A drone's arm folds down on a hinge and must come to rest at 82° below level, before its propeller reaches the landing leg. We need the piece that stops it.

Take the hinge axis as datum, x outboard, z up. The piece sits against the underside of a plate at z = -6. Two M2.5 threads open downward through that plate at x = -11.5, y = ±10.25. The arm's tongue is 13.3 mm wide. Its flat underside lies 4 mm below the axis when the arm is level, and it swings down through a 15 mm wide notch in the plate. It should land flat, not on an edge.

Someone may push on the motor, 244 mm from the hinge, with 10 N. Outdoor use, dusty. 1,200 a year.

The push gives 10 N × 244 mm = 2.44 N·m. The tongue lands 5.5 to 8 mm from the hinge axis, so the stop takes about 360 N.

A small block milled from 6061-T6 does this. It is 2.5 mm thick and 27 mm wide, and reaches from x = -15 to x = -2.8. Its front face leans 8° from upright, which is the tongue's own angle at 82°. The landing therefore spreads over 2.5 x 13.3 mm, at about 11 MPa; a square face would meet the tongue on one edge.

Two plain 2.7 mm holes take the M2.5 screws. If friction under their heads is ignored, each carries 180 N in shear, or 60 MPa on its 1.95 mm core. The plan corners are rounded by 1.5 mm. The front face's angle and reach together set the folding limit.

CAD program (build123d, mm):

```python
"""Side stop. Its underside is at z = 0 here, 8.5 mm below the hinge axis."""

from math import cos, radians, sin
from build123d import *

SIDE_FOLD_MOST = 82
PLATE_T = 2
CLEAR = {2.5: 2.7, 3: 3.2}
PIVOT_RISE = 4
FORK_BACK = 15
FORK_W = 27
FORK_R = 1.5
FORK_SCREWS = [(x, y) for x in (-11.5, 4.5) for y in (-10.25, 10.25)]
STOP_SCREWS = FORK_SCREWS[:2]
STOP_T = 2.5
STOP_Z = -PIVOT_RISE - PLATE_T - STOP_T
UP = (Align.CENTER, Align.CENTER, Align.MIN)


def stop_face(fold, z):
    """Where the tongue's underside stands at that fold, z above the stop's own underside."""
    return -(PIVOT_RISE + (STOP_Z + z) * cos(radians(fold))) / sin(radians(fold))


def stop_plan(fold):
    with BuildSketch() as plan:
        with Locations((-FORK_BACK, 0)):
            RectangleRounded(FORK_BACK + stop_face(fold, 0), FORK_W, FORK_R, align=(Align.MIN, Align.CENTER))
    return plan.sketch


fold = SIDE_FOLD_MOST

with BuildPart() as stop:
    extrude(stop_plan(fold), STOP_T, dir=(0, 0, 1))
    with Locations(Pos(stop_face(fold, 0), 0) * Rot(0, fold, 0)):
        Box(4 * STOP_T, FORK_W, STOP_T, align=UP, mode=Mode.SUBTRACT)
    with Locations(*STOP_SCREWS):
        Hole(CLEAR[2.5] / 2)

result = stop.part
```
